- Links a float's rubber oil bladder to the pump above it. Oil passes both ways, 260 mL in 18 minutes.
- Datum: the outer face of the bladder's upper sheet, z up.
- Bladder: upper sheet 2 mm thick with a 12.2 mm hole. Eight ribs on the lower sheet, 1.5 mm high and 9 to 73 mm from the axis, keep a way open for the oil between the sheets. When emptied, the lower sheet is sucked up against whatever stands in that hole. It mustn't be cut or drawn in, and mustn't shut off the oil.
- Pump foot: face at z = 20.5 with an M10x1 female thread on the axis and a 15 x 1.5 mm O-ring seat. The foot is anodised 6061 aluminium and stands in sea water.
- The bladder hides the stem from below. The only tool access is a 6.5 mm bore from above, through the pump foot.
- Sea pressure is the same inside and outside, up to 200 bar.
- Six a year.

The lower sheet must be able to lie on the stem's end without closing it, so that end is blind. It is a 12 mm button with a rounded edge. Oil enters behind it, through a 3 mm wide groove and four 2.5 mm holes. The holes together have 19.6 mm², the same as the 5 mm bore, so nothing throttles.

A flange 40 mm across and 2 mm thick gives the upper sheet a broad face to bond to. Above it an 18 mm column reaches z = 20.5 and covers the foot's O-ring seat. The M10x1 stud on top is 9 mm long: a 2 mm run-out groove, then 7 mm of thread.

No spanner gets near, so a 5 mm hexagon socket is broached into the upper end. A 5 mm key passes the 6.5 mm bore.

It is turned from 6061-T6, the foot's own metal, so the two form no galvanic pair in the sea.

The model, in build123d:

```python
"""Oil stem."""

from build123d import *

FINE = 1.5  # default pitch of a run-out groove; the M10x1 thread gives its own
EDGE = 0.5  # edge break and lead-in
FIT = 0.1  # play of the key, across the flats of its socket
GLAND_D = 10
GLAND_PITCH = 1
GLAND_LENGTH = 9
CAP_Z = 153
CAP_DEPTH = 80
CAP_FLOOR = 22
BLADDER_WALL = 2
BLADDER_PORT = 12
OIL_BLADDER_Z = 33
OIL_BLADDER_H = 6.5
OIL_BORE = 5
BUTTON_T, DRAIN_W, DRAIN_ROOT, DRAIN_D, DRAIN_ANGLES = 2, 3, 8, 2.5, (45, 135, 225, 315)  # the sheet lies on a blind button, and the oil enters a groove behind it
DRAIN_Z = -BLADDER_WALL - EDGE - DRAIN_W / 2
STEM_KEY = 5
STEM_KEY_L = 6
PAD_T = 2
OIL_PAD_D = 40
FITTING_D = 18
FOOT_STEM_L = 35
FOOT_Z = CAP_Z - CAP_DEPTH + CAP_FLOOR


def radial(r, z, angles):
    """Places round the axis whose own z points outward."""
    return [Rot(0, 0, a) * Pos(r, 0, z) * Rot(0, 90, 0) for a in angles]


def half_section(*corners):
    """A section to revolve, through (r, z) corners. A third size chamfers that corner; a negative one rounds it."""
    with BuildSketch(Plane.XZ) as section:
        Polygon(*[c[:2] for c in corners], align=None)
        for r, z, size in (c for c in corners if len(c) == 3):
            corner = section.vertices().sort_by_distance((r, z, 0))[0]
            if size > 0:
                chamfer(corner, size)
            else:
                fillet(corner, -size)
    return section.sketch


def ring_section(bore, d, z, h):
    return half_section((bore / 2, z), (d / 2, z), (d / 2, z + h), (bore / 2, z + h))


def outer_relief(d, z, pitch=FINE):
    return ring_section(d - 1.4 * pitch, d + 0.2, z, 2 * pitch)


OIL_STEM_H = FOOT_Z - FOOT_STEM_L - OIL_BLADDER_Z - OIL_BLADDER_H

bore, nose, floor, top = OIL_BORE / 2, BLADDER_PORT / 2, DRAIN_Z - DRAIN_W / 2, OIL_STEM_H + GLAND_LENGTH
with BuildPart() as stem:
    revolve(half_section((0, floor), (0, floor - BUTTON_T), (nose, floor - BUTTON_T, -1.5), (nose, 0), (OIL_PAD_D / 2, 0), (OIL_PAD_D / 2, PAD_T, EDGE), (FITTING_D / 2, PAD_T, -2),
                         (FITTING_D / 2, OIL_STEM_H), (GLAND_D / 2, OIL_STEM_H), (GLAND_D / 2, top, 0.8), (bore, top), (bore, floor)), Axis.Z)
    revolve(ring_section(DRAIN_ROOT, BLADDER_PORT, floor, DRAIN_W), Axis.Z, mode=Mode.SUBTRACT)
    with Locations(*radial(DRAIN_ROOT / 2, DRAIN_Z, DRAIN_ANGLES)):
        Hole(DRAIN_D / 2, DRAIN_ROOT / 2 - DRAIN_D / 2 - EDGE / 2)
    revolve(outer_relief(GLAND_D, OIL_STEM_H, GLAND_PITCH), Axis.Z, mode=Mode.SUBTRACT)
    with BuildSketch(Plane.XY.offset(top)):
        RegularPolygon((STEM_KEY + FIT) / 2, 6, major_radius=False)
    extrude(amount=-STEM_KEY_L, mode=Mode.SUBTRACT)

result = stem.part
```
